A lead screw raises and lowers the head of a pipetting machine. Its nut stands on a ring-shaped load cell, so that the machine feels what the head touches. Design the bracket that carries the cell on the moving lift plate.

Datum: the screw's axis and the cell's lower face.

- Lead screw: 10 mm, passes right through.
- Load cell: 30 mm across, bore 15 mm, four M4 threads 8 mm deep on a 15.6 mm square.
- Lift plate: upright, 12 mm thick, its face 16 mm in front of the axis.
- Load: up to 1,000 N down from the cell while tips are fitted; at other times the head's weight hangs from the cell.
- All force must go through the cell.
- Room: at the lowest position a fixed plate lies 37.5 mm below the datum; a cover lies 30.5 mm behind the axis.
- Yearly need: 200.

A plain block, 56 x 32 x 30 mm, milled from 6061-T6 and anodised, is stiff enough and needs no bends or welds.

The cell stands on top, so the large force, from fitting tips, presses it onto the block. Little more than the head's weight pulls on its four M4 screws. These come from below, 35 mm long, and reach 5 mm into the cell. Their 4 mm heads hang under the block and still clear the fixed plate by 37.5 - 30 - 4 = 3.5 mm.

A 12 mm hole leaves 1 mm all round the lead screw, so no force bypasses the cell there.

Four M6 screws hold the block to the lift plate, in two rows 15 mm apart. The load acts 16 mm from the joint; the upper two alone would take 1,000 x 16 / (2 x 22.5) = 356 N each. They stand at 18 mm from the axis, outside the cell's screws. Counterbores 3 mm deep let 40 mm screws reach 11 mm into the plate.

The part in FreeCAD (millimetres):

```python
"""Nut block. The origin is on the screw's axis at the block's lower face, 30 below the cell's lower face; the lift plate is toward -Y."""

import FreeCAD as App
import Part
from FreeCAD import Vector

UP, BACK = Vector(0, 0, 1), Vector(0, 1, 0)


def pair(half, about=0):
    return [about - half, about + half]


NUT_10_HOLES = 15.6
NUT_BLOCK_W, NUT_BLOCK_D, NUT_BLOCK_H = 56, 32, 30
SCREW_WAY = 12
CLEARANCE = {4: 4.5, 6: 6.6}
COUNTERBORE = {6: 11}

block = Part.makeBox(NUT_BLOCK_W, NUT_BLOCK_D, NUT_BLOCK_H, Vector(-NUT_BLOCK_W / 2, -NUT_BLOCK_D / 2, 0))
holes = [Part.makeCylinder(SCREW_WAY / 2, NUT_BLOCK_H)]

# Nut block screws: clearance holes, with the counterbore that the heads need
seat_y = NUT_BLOCK_D / 2 - 3
for x in pair(18):
    for z in pair(7.5, NUT_BLOCK_H / 2):
        holes.append(Part.makeCylinder(CLEARANCE[6] / 2, 40, Vector(x, seat_y, z), -BACK))
        holes.append(Part.makeCylinder(COUNTERBORE[6] / 2, 8, Vector(x, seat_y, z), BACK))

# Load cell screws: their heads lie under the block
for x in pair(NUT_10_HOLES / 2):
    for y in pair(NUT_10_HOLES / 2):
        holes.append(Part.makeCylinder(CLEARANCE[4] / 2, 35, Vector(x, y, 0), UP))

result = block.cut(holes).removeSplitter()
Part.show(result)
```
